The main shutter of a crystal-growth chamber hangs on a vertical 8 mm shaft, turned through a magnet coupling that slips at 0.3 N m, and its 0.22 kg blade could swing on past the end of its 45° travel. This part turns with the shaft just under the chamber's lid and stops it at both ends against two screw heads, 10 mm across and 6 mm high, which hang from the lid with their centres 46.1 mm from the shaft's axis and 70° apart. A cold panel lies 50 mm below the lid, the angle must be adjustable at assembly, when the part comes up the shaft from below, and it works at 5e-11 mbar after bakes at 200 °C; one goes into each of 12 machines a year.

To stop a 45° swing between heads 70° apart, the arm must touch each one 12.5° early. There the head's centre is 46.1 × sin 12.5° = 10 mm beside the arm's middle. Less the head's radius of 5 mm, this makes the arm 10 mm wide. It reaches 52 mm from the shaft, past both heads.

The arm is 10 mm thick. Running 1 mm under the lid, it meets 5 mm of each head's height.

A reamed 8 mm bore with a 1.5 mm slit and an M4 cross screw clamps it to the shaft. It can slide up from below and be set to any angle, and the shaft needs no flat. The screw's hole is open at both ends, so it traps no gas.

It is milled from 304L plate. At the coupling's limit the head pushes with 0.3 / 0.045 = 6.7 N, and 6.7 × 39 / 167 = 1.6 MPa beside the hub. The moving blade's blow is greater and is still to be tested.

CAD program (FreeCAD, mm):

```python
"""Shutter stop arm. Clamped on the main shutter's shaft, out of the beams, between two screw heads: the heavy blade can't swing on against its magnets"""

import math
import FreeCAD as App
import Part
from FreeCAD import Vector

STOP_ARM_REACH = 45
STOP_ARM_W = 10
STOP_ARM_THICK = 10
STOP_ARM_SCREW = -10
STOP_ARM_SLIT = 1.5
SHUTTER_SHAFT_D = 8


def lugged_disc(d, lugs, z0, z1, corner=4, blend=8):
    """A disc with lugs along x, each as (the x of its end, width), blended into its rim."""
    mid = (z0 + z1) / 2
    body = Part.makeCylinder(d / 2, z1 - z0, Vector(0, 0, z0))
    for end, w in lugs:
        lug = Part.makeBox(abs(end), w, z1 - z0, Vector(min(0, end), -w / 2, z0))
        corners = [e for e in lug.Edges
                   if abs(e.CenterOfMass.x - end) < 0.01 and abs(e.CenterOfMass.z - mid) < 0.01
                   and abs(e.CenterOfMass.y) > 1]
        body = body.fuse(lug.makeFillet(corner, corners))
    body = body.removeSplitter()
    rim = [e for e in body.Edges
           if abs(e.CenterOfMass.z - mid) < 0.01 and abs(e.CenterOfMass.y) > 1
           and abs(math.hypot(e.CenterOfMass.x, e.CenterOfMass.y) - d / 2) < 0.01]
    return body.makeFillet(blend, rim)


half = STOP_ARM_W / 2
part = lugged_disc(16, [(STOP_ARM_REACH + 7, STOP_ARM_W), (STOP_ARM_SCREW - 6, STOP_ARM_W + 4)], 0, STOP_ARM_THICK, corner=1.5, blend=3)

# The bore's seam lies in the slit, so its wall stays one face
bore = Part.makeCylinder(SHUTTER_SHAFT_D / 2, STOP_ARM_THICK)
part = part.cut(bore.rotated(Vector(0, 0, 0), Vector(0, 0, 1), 180))
part = part.cut(Part.makeBox(-2 * STOP_ARM_SCREW, STOP_ARM_SLIT, STOP_ARM_THICK, Vector(2 * STOP_ARM_SCREW, -STOP_ARM_SLIT / 2, 0)))
for d, side in ((4.5, 1), (4, -1)):
    part = part.cut(Part.makeCylinder(d / 2, half + 2, Vector(STOP_ARM_SCREW, 0, STOP_ARM_THICK / 2), Vector(0, -side, 0)))

result = part
Part.show(result)
```
